A thin comb spring, 0.1 mm thick and 87.6 mm wide, lies in a wooden pocket, 88.0 mm wide between the felt pads at its ends, and needs something to hold its root down evenly between the rivets. Take x from the root's outer edge and heights from the pocket floor.

The root is flat to x = 4.3, where the fingers bend upwards; they must stay free. Four 1.4 mm rivets go through at x = 2.1, at 12 and 36 mm each side of the middle. Their heads are 2.45 mm across and 0.85 mm high, and a dark slide passes at 1.8. The slide presses the fingers down with 6 N in all, about 7.5 mm beyond the bend, which pries the root up. The pocket's floor is a thin wooden web, and the rivets pass through it to an identical joint on the other face. It's used outdoors, so no rust. 40,000 a year.

Height limits the thickness: 1.8 mm less 0.1 mm of spring and 0.85 mm of rivet head leaves 0.85 mm. I take 0.5 mm, so the heads stay about 0.35 mm clear of the slide.

The prying force at the rivet line is roughly 6 × 7.5 / 2.2 = 20 N, or 0.23 N per mm of width. Over the 24 mm between rivets that bends the strip with about 13 N·mm. At a hole, where 2.7 mm of width is left, the stress is near 120 MPa. Brass C260 carries that and doesn't rust.

The shape is a plain rectangle, 4.2 x 87.6 mm. It ends 0.1 mm short of the bend so the fingers move freely, and it is as wide as the spring, so the root is held right to its ends. The four 1.5 mm holes lie on its midline. Strip of the right width is pierced and sheared to length, with no scrap but the holes' slugs. The long bearing face also spreads the rivets' clamping over the wooden web.

CAD program (FreeCAD, mm):

```python
"""Spring keeper. x runs from the root's outer edge; z = 0 is the keeper's underside, 0.1 mm above the pocket floor."""

import FreeCAD as App
import Part
from FreeCAD import Vector

PLAY = 0.2
SLIDE_SPAN = 89
TRAP_W = SLIDE_SPAN - 2 * PLAY
SPRING_W = TRAP_W - 1
KEEPER_T, KEEPER_L = 0.5, 4.2  # holds the spring's root down between the rivets
SPRING_RIVET_D, SPRING_RIVET_X, SPRING_RIVET_YS = 1.4, KEEPER_L / 2, (-36, -12, 12, 36)
SPRING_HOLE = SPRING_RIVET_D + 0.1


def make_sheet(length, width, thickness):
    return Part.makeBox(length, width, thickness, Vector(0, -width / 2, 0))


holes = [
    Part.makeCylinder(SPRING_HOLE / 2, KEEPER_T + 2, Vector(SPRING_RIVET_X, y, -1))
    for y in SPRING_RIVET_YS
]
keeper = make_sheet(KEEPER_L, SPRING_W, KEEPER_T).cut(holes)

result = keeper
Part.show(result)
```
